A radial magnetic bearing holds a vacuum pump's shaft by pulling on a magnetic ring around it. Design that ring.

- Shaft: solid steel, ground to 36.04 mm diameter where the ring sits, turning at 25,000 rpm. The ring must never slip on it.
- Magnet: eight poles, each 14 mm wide and 20 mm high, with their faces on a 48.8 mm bore. With the shaft centred, the gap is to be 0.4 mm.
- Field in the gap: 0.70 T steadily with the pump on its side, 0.88 T for a moment at full current. A pole's flux returns through its neighbour.
- The shaft can shift 0.2 mm along its axis.
- Sensors watch the shaft from 6.4 mm beyond one end of the poles. Stay clear of that zone.
- The ring runs in thin nitrogen, which carries little heat away.
- 3,000 a year.

Every point of the ring passes eight poles a turn, so its field keeps changing. Solid steel would heat up from eddy currents, and thin nitrogen cools it poorly. The ring is therefore a bonded stack of stamped 0.35 mm electrical steel.

The 48 mm outside leaves the 0.4 mm gap. The stack is 22 mm high, 1 mm more than the poles at each end, so they stay covered when the shaft shifts by 0.2 mm.

The wall is 6 mm. About 96% of the stack's height is steel, the rest glue and coating. With all of a pole's flux going one way round, the steel carries 0.70 x 14 x 20 / (6 x 22 x 0.96) = 1.55 T steadily. The peak gives 1.94 T, close to saturation but brief.

The bore is ground to 36.00 mm and shrunk onto the 36.04 mm seat. Speed opens the bore by less than 0.003 mm on the radius, against 0.02 mm of grip. The outside is ground after shrinking, true to the shaft's journals.

The part in build123d (millimetres):

```python
"""Target stack."""

from math import dist, radians, tan
from build123d import *

UNDER = (Align.CENTER, Align.CENTER, Align.MAX)


def section(*corners, edge=0.4, datum=0):
    """Half section (r, z), anticlockwise. Square outside corners are broken by edge, or by a corner's third number."""
    points = []
    for a, b, c in zip(corners[-1:] + corners[:-1], corners, corners[1:] + corners[:1]):
        ways = [((p[0] - b[0]) / dist(p[:2], b[:2]), (p[1] - b[1]) / dist(p[:2], b[:2])) for p in (a, c)]
        square = b[0] > 0 and ways[0][1] * ways[1][0] - ways[0][0] * ways[1][1] > 0.99
        size = b[2] if len(b) > 2 else edge * square
        points += [(round(b[0] + size * u, 3), round(b[1] + size * v - datum, 3)) for u, v in ways[:2 if size else 1]]
    return points


def ring(inner, outer, height, edge=0.4):
    return section((inner, 0), (outer, 0), (outer, height), (inner, height), edge=edge)


SHAFT_R = 18
TARGET_R = 24
CORE_H = 20


def revolved(points, mode=Mode.ADD):
    with BuildSketch(Plane.XZ) as sketch:
        Polygon(*points, align=None)
    revolve(sketch.sketch, Axis.Z, mode=mode)


def drill(*patterns):
    for h in patterns:
        r, depth = h["d"] / 2, h["depth"]
        steps = [h["counterbore"]] if "counterbore" in h else []
        steps += [(h["tap"], h["tap_depth"])] if "tap" in h else []
        with BuildPart(mode=Mode.PRIVATE) as cutter:
            revolved([(0, -depth - (r / tan(radians(h.get("angle", 140) / 2)) if r < 13 else 0)), (r, -depth), (r, 0), (0, 0)])
            for d, length in steps:
                Cylinder(d / 2, length, align=UNDER)
            if "countersink" in h:
                Cone(0, h["countersink"] / 2, h["countersink"] / 2, align=UNDER)
        with Locations(*[Plane(p, z_dir=-Vector(h["along"])) for p in h["holes"]]):
            add(cutter.part, mode=Mode.SUBTRACT)


stock = 0
points = ring(SHAFT_R - stock, TARGET_R + stock, CORE_H + 2, edge=0)
patterns = ()

with BuildPart() as piece:
    revolved(points)
    drill(*patterns)

result = piece.part
```
